A push rod in a robot's ankle ends in a GE8 spherical bearing: bore 8 mm, ball 13 mm across and 8 wide, race 5 wide. On its own it tilts 15°; this rod tilts up to 31°. Design the piece that carries the ball on its lever.

Datum: the ball's centre. The lever's face is 9 mm away, on an aluminium lug 14 mm wide. In it are a recess 8 mm across and 2.3 deep, chamfered to 9 mm at its mouth, and an M5 thread behind. An M5 screw comes from the far side, through a separate spacer and the ball, and clamps everything with about 7 kN. The spacer has a sleeve too, which takes up the far 1.8 mm of the ball's bore.

The rod pushes and pulls with 1000 N at peak, square to the screw when it isn't tilted, reversing at each step. Indoors, no upkeep. 400 a year.

To let the race tilt further, I carry the ball's 13 mm sphere on past its face, then cut in to a 7 mm neck. The race bears over its full width to 30° and stays clear to 33°, so at 31° it has just begun to overhang.

The neck decides the material. Round the 5.1 mm bore its area is 18 mm², so 7 kN gives 388 MPa. The rod adds 1000 × 6 = 6000 N mm on a modulus of 24 mm³, 250 MPa. Aluminium would yield at the sum. I turn it in 42CrMo4, harden it and grind the sphere.

A 7.96 mm sleeve reaches past the ball's centre and carries it. Below the neck a foot flares to the lug's full 14 mm, and a 2 mm spigot enters the recess. The foot presses on the aluminium with 7000/90 = 78 MPa, plus 9000/223 = 40 from bending, and stays shut.

The model, in FreeCAD:

```python
"""Rod stud. Carries the ball across its centre, on a wide foot that is spigoted into the lever."""

import math
import FreeCAD as App
import Part
from FreeCAD import Vector

GE8_BALL = 13
GE8_BALL_W = 8
STUD_BORE, STUD_D, STUD_L, STUD_FOOT_D, STUD_SPIGOT, STUD_SLEEVE = 5.1, 7.96, 9, 14, 2, 5.8
NECK_D = 7
NECK_R = 1
NECK_FLARE = 25
STUD_EDGE = 0.3


def polar(r, angle):
    return Vector(r * math.cos(math.radians(angle)), 0, r * math.sin(math.radians(angle)))


def ball_extension(sleeve, foot_d, *beyond):
    """The section of a sleeve in a GE8's bore, the ball's sphere carried on past its face, a neck, and a flare to a foot; z = 0 is the ball's centre.
    A GE8 alone tilts 15 degrees. On the longer sphere its race bears over its whole width to 30, and it has room to 33."""
    r, bore, face, neck = GE8_BALL / 2, STUD_BORE / 2, GE8_BALL_W / 2, NECK_D / 2 + NECK_R
    rise = math.degrees(math.acos(neck / (r + NECK_R)))
    neck_centre = polar(r + NECK_R, rise)
    flare = neck_centre + polar(NECK_R, 90 + NECK_FLARE)
    foot = Vector(foot_d / 2, 0, flare.z + (foot_d / 2 - flare.x) * math.tan(math.radians(NECK_FLARE)))
    edge, low = Vector(math.sqrt(r**2 - face**2), 0, face), face - sleeve
    outline = Part.makePolygon([
        flare,
        foot,
        *beyond,
        Vector(bore, 0, beyond[-1].z),
        Vector(bore, 0, low),
        Vector(STUD_D / 2 - STUD_EDGE, 0, low),
        Vector(STUD_D / 2, 0, low + STUD_EDGE),
        Vector(STUD_D / 2, 0, face),
        edge,
    ])
    edge_angle = math.degrees(math.asin(face / r))
    ball = Part.Arc(edge, polar(r, (edge_angle + rise) / 2), polar(r, rise)).toShape()
    throat = Part.Arc(polar(r, rise), neck_centre + polar(NECK_R, 180), flare).toShape()
    return Part.Face(Part.Wire(outline.Edges + [ball, throat]))


r, end = STUD_D / 2, STUD_L + STUD_SPIGOT
section = ball_extension(
    STUD_SLEEVE,
    STUD_FOOT_D,
    Vector(STUD_FOOT_D / 2, 0, STUD_L),
    Vector(r, 0, STUD_L),
    Vector(r, 0, end - STUD_EDGE),
    Vector(r - STUD_EDGE, 0, end),
)
stud = section.revolve(Vector(0, 0, 0), Vector(0, 0, 1), 360)

result = stud
Part.show(result)
```
